The nose of an indoor robot needs a cover, 200 a year, that takes light knocks. Heights are from the floor and sideways positions from the centre line, right positive. The frame offers M4 nuts at ±125 mm, 116 and 315 mm up. The side panels' inner faces are at ±248.5 mm and are screwed to this part at 60 and 245 mm, 77 mm back. All these panels end 35 mm above the floor. Black corner panels take over above 277 mm, each from ±226 mm in front to 65 mm back at the side, the deck above 325 mm. In front the corner panels' edges slope in to ±175 mm at 325 mm, and each panel has an M3 nut behind the middle of the corner face, 269 mm up. Casters at ±165 mm, 70 mm behind the front face, sweep 64 mm round their swivels. A safety scanner 70 mm behind the front face must see 140 degrees in a plane at 95 mm. Behind the face also sit a 60 mm fan (-70, 266; M4 screws 50 mm square), a camera with a 76 x 18 mm view (0, 180; M3 screws 92 mm apart), a sounder (85, 275) and a key switch (107, 200), both for 22 mm holes.

The scanner's window comes first, since it nearly cuts the panel in two. At 70 mm distance, 70 degrees to each side needs 70 × tan 70° = 192 mm, so the slot is 390 mm long, and 20 mm high. Below it remains a strip only 50 mm deep. A lip 240 mm long, folded 15 mm inward at the bottom edge, stiffens that strip against shoes and sills. Beyond its ends the casters need the room.

One sheet of 1.5 mm DC01 makes the front, both corners and the laps behind the side panels, in five folds. The laps carry pressed-in M4 nuts, so the sides screw on from outside.

The frame screws have 5 mm holes for M4, which take up the scatter of a welded frame. Seven slots 4 mm high let air to the fan and keep fingers out. The upper corners are cut away for the corner panels.

The blank is laser-cut, deburred by hand while flat because of its size, folded and coated white.

CAD program (CadQuery, mm):

```python
"""Front skin. The origin is on the floor and the centre line, 350 mm behind the front face; x points right, y ahead, z up."""

from math import cos, radians, sin, tan
import cadquery as cq

SIDES = (1, -1)  # right, left
CLEAR = {2.5: 2.9, 3: 3.4, 4: 4.5, 5: 5.5, 6: 6.6, 8: 9}
CLINCH_HOLE = {3: 4.2, 4: 5.4, 6: 8.7}
SKIN_HOLE = 5  # for M4, with room for the welded frame's tolerance


def both(*points):
    """All the points on the right, then their twins on the left."""
    return [(side * p[0], *p[1:]) for side in SIDES for p in points]


def grid(centre, across, along):
    """Four points, across by along, round a centre."""
    return [(centre[0] + i * across / 2, centre[1] + j * along / 2) for i in SIDES for j in SIDES]


def around(centre, points):
    """Points given about a centre, in the frame of that centre."""
    return [(centre[0] + x, centre[1] + y) for x, y in points]


HALF_WIDTH, FRONT_Y, DECK_Z, SKIRT_Z = 250, 350, 330, 35
DECK_T = 5
SKIN_T = 1.5
TOP_Z = DECK_Z - DECK_T
INNER_X = HALF_WIDTH - SKIN_T
FRONT_CUT, SHOULDER_Y = 20, 145
FRONT_RUN = 48  # the corner panels slope at 45 degrees
FRONT_KNEE_Z = TOP_Z - FRONT_RUN
BROW = (HALF_WIDTH - (FRONT_Y - SHOULDER_Y) * tan(radians(FRONT_CUT)), FRONT_Y)
CHEEK = (HALF_WIDTH, SHOULDER_Y + FRONT_RUN / sin(radians(FRONT_CUT)))
CHIN = (BROW[0] + FRONT_RUN / cos(radians(FRONT_CUT)), FRONT_Y)
END_SKIN_Z = 322
FRONT_LAP_Y = 262
LAP_SCREWS = {"rear": [(-307, 60), (-307, 185)], "front": [(273, 60), (273, 245)]}
KNEE_SCREW_DROP = 8
STOP_HOLE = 22.3
FAN_AT, FAN_HOLES = (-70, 266), 50  # 60 mm fan
CAMERA_AT, CAMERA_WINDOW, CAMERA_HOLES = (0, 180), (76, 18), 92
SOUNDER_AT = (85, 275)
RELEASE_AT = (107, 200)
SCAN_Z, SCAN_SLOT, FRONT_LIP = 95, (390, 20), (240, 15)  # the safety scanner looks out through a slot; a fold stiffens the strip under it
TUBE = 20
CASTER_H = 100
CASTER_PLATE_T = 6
LOW_Z = CASTER_H + CASTER_PLATE_T + TUBE / 2
HIGH_Z = TOP_Z - TUBE / 2
FRONT_SCREW_X = 125


def symmetric(*half):
    """An outline from its right half."""
    return [*half, *[(-x, y) for x, y in reversed(half)]]


def wall(start, end, z=0):
    """The upright plane of a skin between two corners of the plan: origin midway, y up, z outward."""
    return cq.Plane(
        origin=((start[0] + end[0]) / 2, (start[1] + end[1]) / 2, z),
        xDir=(end[0] - start[0], end[1] - start[1], 0),
        normal=(end[1] - start[1], start[0] - end[0], 0),
    )


def lap_point(corner, other):
    """Where the face from another corner meets the inside of the side skin."""
    return INNER_X, corner[1] + (other[1] - corner[1]) * SKIN_T / (corner[0] - other[0])


front = cq.Workplane("XZ", origin=(0, FRONT_Y, 0))
bend = 2 * SKIN_T  # outside radius of the folds; the inside radius is SKIN_T

# folded sheet, open to the rear
skin = (
    cq.Workplane("XY", origin=(0, 0, SKIRT_Z))
    .polyline(symmetric((INNER_X, FRONT_LAP_Y), lap_point(CHEEK, CHIN), CHIN))
    .close()
    .extrude(END_SKIN_Z - SKIRT_Z)
    .edges("|Z and (not <Y)")
    .fillet(bend)
    .faces("<Y or |Z")
    .shell(-SKIN_T)
)

# upper corners, cleared for the sloping panels
corner = (
    front.polyline([
        (BROW[0] + 3, END_SKIN_Z),
        (CHIN[0] - 3, FRONT_KNEE_Z),
        (HALF_WIDTH, FRONT_KNEE_Z),
        (HALF_WIDTH, END_SKIN_Z),
    ])
    .close()
    .extrude(FRONT_Y - FRONT_LAP_Y)
)
skin = skin.cut(corner).cut(corner.mirror("YZ"))

# openings in the front face
openings = (
    front.pushPoints(both((FRONT_SCREW_X, LOW_Z), (FRONT_SCREW_X, HIGH_Z)))
    .circle(SKIN_HOLE / 2)
    .pushPoints(grid(FAN_AT, FAN_HOLES, FAN_HOLES))
    .circle(CLEAR[4] / 2)
    .pushPoints([CAMERA_AT])
    .slot2D(*CAMERA_WINDOW)
    .pushPoints(around(CAMERA_AT, both((CAMERA_HOLES / 2, 0))))
    .circle(CLEAR[3] / 2)
    .pushPoints([SOUNDER_AT, RELEASE_AT])
    .circle(STOP_HOLE / 2)
)
for row, length in enumerate((32, 46, 54, 56, 54, 46, 32)):
    openings = openings.pushPoints([(FAN_AT[0], FAN_AT[1] + 7 * (row - 3))]).slot2D(length, 4)
skin = skin.cut(openings.extrude(SKIN_T))

scan_slot = front.pushPoints([(0, SCAN_Z)]).rect(*SCAN_SLOT).extrude(SKIN_T).edges("|Y").fillet(4)
skin = skin.cut(scan_slot)

# lip folded inward along the lower edge
lip_gap = front.pushPoints([(0, SKIRT_Z + bend / 2)]).rect(FRONT_LIP[0], bend).extrude(SKIN_T)
reliefs = (
    front.pushPoints(both(((FRONT_LIP[0] + bend) / 2, SKIRT_Z + bend)))
    .rect(bend, 2 * bend)  # bend reliefs
    .extrude(SKIN_T)
)
bend_y, bend_z = FRONT_Y - bend, SKIRT_Z + bend
diagonal = sin(radians(45))
lip = (
    cq.Workplane("YZ")
    .moveTo(FRONT_Y, bend_z)
    .threePointArc((bend_y + bend * diagonal, bend_z - bend * diagonal), (bend_y, SKIRT_Z))
    .lineTo(FRONT_Y - FRONT_LIP[1], SKIRT_Z)
    .lineTo(FRONT_Y - FRONT_LIP[1], SKIRT_Z + SKIN_T)
    .lineTo(bend_y, SKIRT_Z + SKIN_T)
    .threePointArc((bend_y + SKIN_T * diagonal, bend_z - SKIN_T * diagonal), (FRONT_Y - SKIN_T, bend_z))
    .close()
    .extrude(FRONT_LIP[0] / 2, both=True)
)
skin = skin.cut(lip_gap).cut(reliefs).union(lip)

# screws into the corner panels and the side skins
knee_hole = (
    cq.Workplane(wall(CHEEK, CHIN))
    .pushPoints([(0, FRONT_KNEE_Z - KNEE_SCREW_DROP)])
    .circle(CLEAR[3] / 2)
    .extrude(-2 * SKIN_T)
)
lap_holes = (
    cq.Workplane("YZ")
    .pushPoints(LAP_SCREWS["front"])
    .circle(CLINCH_HOLE[4] / 2)
    .extrude(HALF_WIDTH, both=True)
)
skin = skin.cut(knee_hole).cut(knee_hole.mirror("YZ")).cut(lap_holes)

result = skin
```
